Lower surface of the right inner wing panel of a 90 kg drone. Datum: x outward from the aircraft's centre, y aft, both in the wing's chord plane, mm.
- Section NACA 3414. Chord 520 at x 250 with the leading edge at y -175, running straight to chord 260 at x 2,400 with the leading edge at y -25.
- The pod's wing root ends at x 250, and the outer panel begins at x 950.2.
- An upper skin meets it along both edges.
- A stiffening core is bonded inside from x 300 to 788. A spar carries the bending; the skins carry the twist.
- From below enter two boom posts, 28 (x) by 20 (y), at x 850, y -75 and 220.
- A connector 15 wide, with ears 90 long in y, comes out at x 819.5, y 113.
- A 16 bush comes out at x 932, y -60.
- Air load 1.4 kPa at 3 g; rain. 60 a year.

Twist is the main load, so the skin is two plies of cloth at 45° in epoxy, 0.3 mm thick. It is laid in a female mould, which gives the airflow a true outer face. The core inside keeps so thin a skin from buckling.

It stops 0.4 mm short of the pod and 0.4 mm short of the outer panel, so that its thin edges don't press on the neighbouring skins.

All openings lie outboard of the core, in plain skin. The boom posts get 31 x 23 mm and the connector 18 x 93 mm, which is 1.5 mm of room on every side. The connector can therefore be unscrewed and drawn out downward, ears included. Corners are rounded to 2 mm so that cracks don't start there. The bush has a round hole of 17.2 mm.

CAD program (CadQuery, mm):

```python
"""Right inner lower skin. It is built as the left one and then mirrored, so in the result outward is -x."""

import math
import cadquery as cq

RIM = 0.075  # half the bond line between two skins
PLY = 3
HALF_SPAN = 2400
ROOT_X = 250
JOINT_X = 950
WING_FOIL = (ROOT_X, -175, 520, HALF_SPAN, -25, 260, 0.14, 0.03)  # NACA 3414
WING_Z, INCIDENCE = 483, 2
SKIN = 0.3
TRAILING_EDGE = 2 * (SKIN + RIM)
SEAM = 0.4  # between panels
OUTER_PIN = (-60, 7)
PIN_BLOCK = (30, 28, 24)
BUSH_D = 16
BOOM_X = 850
BOOM_Z = 430
BOOM_BOLTS_Y = (-75, 220)
SADDLE_T = 20
SADDLE_POST = 28
SADDLE_TOP = 52
SADDLE_SPIGOT = (BUSH_D - 0.2, 11)
HARNESS_AT, HARNESS_FACE = (30.5, 112), 33  # of the connector between wing and boom: inboard of the boom's axis and aft; above it
HARNESS_SOCKET = (15, 68, 28)
HARNESS_EARS = (90, 81)
LOWER = -1


def windows(spots, wide, high, radius):
    """Cutters for rounded rectangles in plan."""
    return cq.Workplane("XY").pushPoints(spots).rect(wide, high).extrude(100, both=True).edges("|Z").fillet(radius)


def chord_at(foil, x):
    x0, y0, chord0, x1, y1, chord1 = foil[:6]
    share = (x - x0) / (x1 - x0)
    return y0 + share * (y1 - y0), chord0 + share * (chord1 - chord0)


def foil_z(foil, chord, s, side):
    """NACA four-digit section at the share s of the chord."""
    thick, camber = foil[6:]
    half = 5 * thick * (0.2969 * math.sqrt(s) - 0.126 * s - 0.3516 * s ** 2 + 0.2843 * s ** 3 - 0.1036 * s ** 4)
    arch = camber * (1 - ((s - 0.4) / (0.4 if s < 0.4 else 0.6)) ** 2)
    return chord * (arch + side * half) + side * TRAILING_EDGE / 2 * s


def foil_slope(foil, chord, s, side):
    return (foil_z(foil, chord, s + 1e-5, side) - foil_z(foil, chord, s - 1e-5, side)) / (2e-5 * chord)


def foil_curve(foil, x, side, inset=0):
    """One side of the section at x, from the leading edge aft, `inset` under the surface."""
    nose, chord = chord_at(foil, x)
    points, steps = [cq.Vector(x, nose + inset, side * RIM)], 16
    for k in range(1, steps + 1):
        s = 1 - math.cos(math.pi / 2 * k / steps)
        lean = math.atan(foil_slope(foil, chord, s, side))
        y = nose + s * chord + side * inset * math.sin(lean) * (k < steps)
        points.append(cq.Vector(x, y, foil_z(foil, chord, s, side) - side * inset * math.cos(lean)))
    ends = [
        cq.Vector(0, 0, points[1].z - points[0].z),
        cq.Vector(0, 1, math.tan(lean)) * (chord * math.pi / 2 / steps),
    ]
    return cq.Edge.makeSpline(points, tangents=ends, parameters=[float(k) for k in range(len(points))], scale=False)


def skin_section(foil, x, side):
    outer = foil_curve(foil, x, side)
    inner = foil_curve(foil, x, side, SKIN)
    return cq.Wire.assembleEdges([
        outer,
        cq.Edge.makeLine(outer.endPoint(), inner.endPoint()),
        inner,
        cq.Edge.makeLine(inner.startPoint(), outer.startPoint()),
    ])


WING = cq.Location((0, 0, WING_Z), (1, 0, 0), -INCIDENCE)
INNER_ENDS = (ROOT_X + SEAM, JOINT_X - SEAM / 2)
OUTER_LOCK = (INNER_ENDS[1] - PLY / 2 - (PLY + PIN_BLOCK[0]) / 2, OUTER_PIN[0])  # in the wing's own plan
SADDLE_SHOULDER = SADDLE_TOP - SADDLE_SPIGOT[1]
BOOM_SEATS = [(BOOM_X, y, BOOM_Z + SADDLE_SHOULDER) for y in BOOM_BOLTS_Y]  # where a saddle's shoulder bears on its block
HARNESS = (BOOM_X - HARNESS_AT[0], HARNESS_AT[1], BOOM_Z + HARNESS_FACE)  # on the left boom


def on_chord_plane(spot):
    """A place in the wing's own plan."""
    return (WING.inverse * cq.Location(spot)).toTuple()[0][:2]


sections = [skin_section(WING_FOIL, x, LOWER) for x in INNER_ENDS]

piece = (
    cq.Workplane(obj=cq.Solid.makeLoft(sections, True))
    .cut(cq.Workplane("XY").pushPoints([OUTER_LOCK]).circle(BUSH_D / 2 + 0.6).extrude(100, both=True))
    .cut(windows([on_chord_plane(seat) for seat in BOOM_SEATS], SADDLE_POST + 3, SADDLE_T + 3, 2))
    .cut(windows([on_chord_plane(HARNESS)], HARNESS_SOCKET[0] + 3, HARNESS_EARS[0] + 3, 2))
)

result = piece.mirror("YZ")
```
